Both ends of a racing robot's wheel are closed by the same disc, eight to a car and eight a year. It sits in a 30.4 mm seat in an ABS drum and holds a 5 × 9 × 3 mm ball bearing on the wheel's axis, whose inner ring ends at 6 mm and outer ring begins at 8 mm. Four M2 studs on an 18 mm circle pass through it. On the inner disc a gear with a 12 mm bore must also centre itself. A knock puts about 7 N on one bearing, and drive torque up to 0.095 N m goes from disc to drum.

The rim, bearing and gear must all share one axis, so I turn seat, boss and rim in one chucking.

The material is ABS because the drum is ABS: solvent cement then joins the two into one piece. At stall the joint carries 0.095/0.0152 = 6.3 N round the rim, next to nothing for its area.

The disc is 30.34 mm across and 2 mm thick. A boss of 11.94 mm stands 2 mm proud; it lengthens the bearing seat and fits the gear's bore. The seat is 8.95 mm wide and 3 mm deep, a press fit with 1.5 mm of wall around it. Behind it a 1 mm lip with a 7.8 mm hole stops the outer ring and stays clear of the inner one.

The stud holes are 2.2 mm, drilled in a jig so that any disc fits at either end.

CAD program (CadQuery, mm):

```python
"""Wheel disc."""

import cadquery as cq

LEAD_IN = 0.3
M2_CLEAR = 2.2
WHEEL_D = 37
TREAD_T, CUSHION_T = 0.3, 2
DRUM_D = WHEEL_D - 2 * (TREAD_T + CUSHION_T)
DRUM_SEAT = DRUM_D - 2
DISC_T, DISC_BOSS_D, DISC_BOSS_H, DISC_HOLE = 2, 12, 2, 7.8
SLIP = 0.06  # comes off each spigot
STUD_CIRCLE = 18
BEARING_D = 9
BEARING_W = 3
BEARING_SEAT = BEARING_D - 0.05  # a press fit in ABS
STUDS = [(STUD_CIRCLE / 2 * a, STUD_CIRCLE / 2 * b) for a, b in ((1, 0), (0, 1), (-1, 0), (0, -1))]

r, boss, top, c = (DRUM_SEAT - SLIP) / 2, (DISC_BOSS_D - SLIP) / 2, DISC_T + DISC_BOSS_H, LEAD_IN
disc = (
    cq.Workplane("XZ")
    .polyline([
        (DISC_HOLE / 2, 0), (r, 0), (r, DISC_T - c), (r - c, DISC_T),
        (boss, DISC_T), (boss, top - c), (boss - c, top), (BEARING_SEAT / 2 + c, top),
        (BEARING_SEAT / 2, top - c), (BEARING_SEAT / 2, top - BEARING_W), (DISC_HOLE / 2, top - BEARING_W),
    ])  # seat for an MR95 bearing
    .close()
    .revolve(360, (0, 0), (0, 1))
    .cut(cq.Workplane("XY").pushPoints(STUDS).circle(M2_CLEAR / 2).extrude(top))
)

result = disc
```
